The drone's two battery packs hang in a cradle from one plate, which is itself carried by the payload rails. Design that plate. Origin in the middle of its underside, x along the rails.

On top:
- four rail clamps, 12 mm along x and 24 mm across, centred at (±69.5, ±33), each with M3 screws 8.5 mm either side in y;
- two power modules, 14 × 38 mm, at x = ±51. Their battery sockets, 11 × 21 mm, point down through the plate, with M3 screws at y = ±15.

Below, the cradle's two flanges are 48 mm wide along x and reach out to y = ±55, with M3 screws at (±16, ±50).

At full thrust, packs and cradle pull down with 100 N. With the craft on its side, 30 N act 146 mm below the plate. Live battery leads lie close by, so it should not conduct. 24 a year.

A flat part with many holes, 24 times a year, is routed from sheet. Phenolic laminate insulates the battery sockets.

The outline follows what the plate carries. A rectangle of 154 × 92 mm covers the rail clamps, and a strip 48 mm wide runs out to ±55 mm over the cradle's flanges. Corners are rounded 3 mm.

At 4 mm thick it is lightly stressed. Half of the 100 N goes to each end. At the edge of the cradle strip, 50 N × 45.5 mm on 92 × 4²/6 = 245 mm³ gives 9 MPa. The sideways case, 44 N on one edge, comes to about the same.

Each socket passes through an opening of 16 × 22 mm, set 2 mm outward of the socket's centre. It runs into a cross slot of 32 × 4 mm. Both ends also have a shallow flared recess, 3.5 mm deep. All screw holes are 3.4 mm, so the plate can settle on the four clamps before it is tightened.

The model, in CadQuery:

```python
"""Battery plate. The origin is in the middle of its underside."""

import cadquery as cq

M3_CLEAR = 3.4
HUB_CORNER_R = 2
WINDOW_R = 3
RAIL_Y = 33
HANGER_X = 80.5
HANGER_T = 6
GROMMET_LIP = 2
RAIL_CLAMP_T = 12
RAIL_SCREW_Y = 8.5
RAIL_CLAMP_X = HANGER_X - HANGER_T / 2 - GROMMET_LIP - RAIL_CLAMP_T / 2
DECK_BAR, DECK_GAP_X, DECK_GAP_W = (63.5, 73.5), 59.5, 32
DECK_L = 154
DECK_W = 92
DECK_NOTCH_W = 30
BATTERY_PLATE_T = 4
CRADLE_W = 48
CRADLE_REACH = 55
CRADLE_SCREW = (16, 50)
XT90_X = 51
XT90_W = 21
XT90_T = 11
XT90_SCREW_Y = 15


def four(*points):
    """Each point with its mirror images about both axes."""
    return [(sx * x, sy * y) for x, y in points for sx, sy in ((1, 1), (-1, 1), (-1, -1), (1, -1))]


RAIL_SCREWS = four(*[(RAIL_CLAMP_X, RAIL_Y + s * RAIL_SCREW_Y) for s in (1, -1)])
XT90_SCREWS = four((XT90_X, XT90_SCREW_Y))
CRADLE_SCREWS = four(CRADLE_SCREW)

flare = DECK_L / 2 - DECK_BAR[1]
notch = (
    cq.Workplane("XY")
    .polyline([
        (DECK_BAR[1], -DECK_NOTCH_W / 2),
        (DECK_L / 2, -DECK_NOTCH_W / 2 - flare),
        (DECK_L / 2, DECK_NOTCH_W / 2 + flare),
        (DECK_BAR[1], DECK_NOTCH_W / 2),
    ])
    .close()
    .extrude(BATTERY_PLATE_T)
)
cradle = cq.Workplane("XY").rect(CRADLE_W, 2 * CRADLE_REACH).extrude(BATTERY_PLATE_T)

plate = (
    cq.Workplane("XY")
    .rect(DECK_L, DECK_W)
    .extrude(BATTERY_PLATE_T)
    .union(cradle)
    .cut(notch)
    .cut(notch.mirror("YZ"))
    .edges("|Z")
    .fillet(WINDOW_R)
)

# opening for the power module's socket, with a gap beside it
sockets = (
    cq.Workplane("XY")
    .pushPoints([(XT90_X + 2, 0), (-XT90_X - 2, 0)])
    .rect(XT90_T + 5, XT90_W + 1)
    .extrude(BATTERY_PLATE_T)
    .edges("|Z")
    .fillet(HUB_CORNER_R)
)
gap_x = (DECK_GAP_X + DECK_BAR[0]) / 2
gaps = (
    cq.Workplane("XY")
    .pushPoints([(gap_x, 0), (-gap_x, 0)])
    .slot2D(DECK_GAP_W, DECK_BAR[0] - DECK_GAP_X, 90)
    .extrude(BATTERY_PLATE_T)
)
screws = (
    cq.Workplane("XY")
    .pushPoints(RAIL_SCREWS + XT90_SCREWS + CRADLE_SCREWS)
    .circle(M3_CLEAR / 2)
    .extrude(BATTERY_PLATE_T)
)

result = plate.cut(sockets).cut(gaps).cut(screws)
```
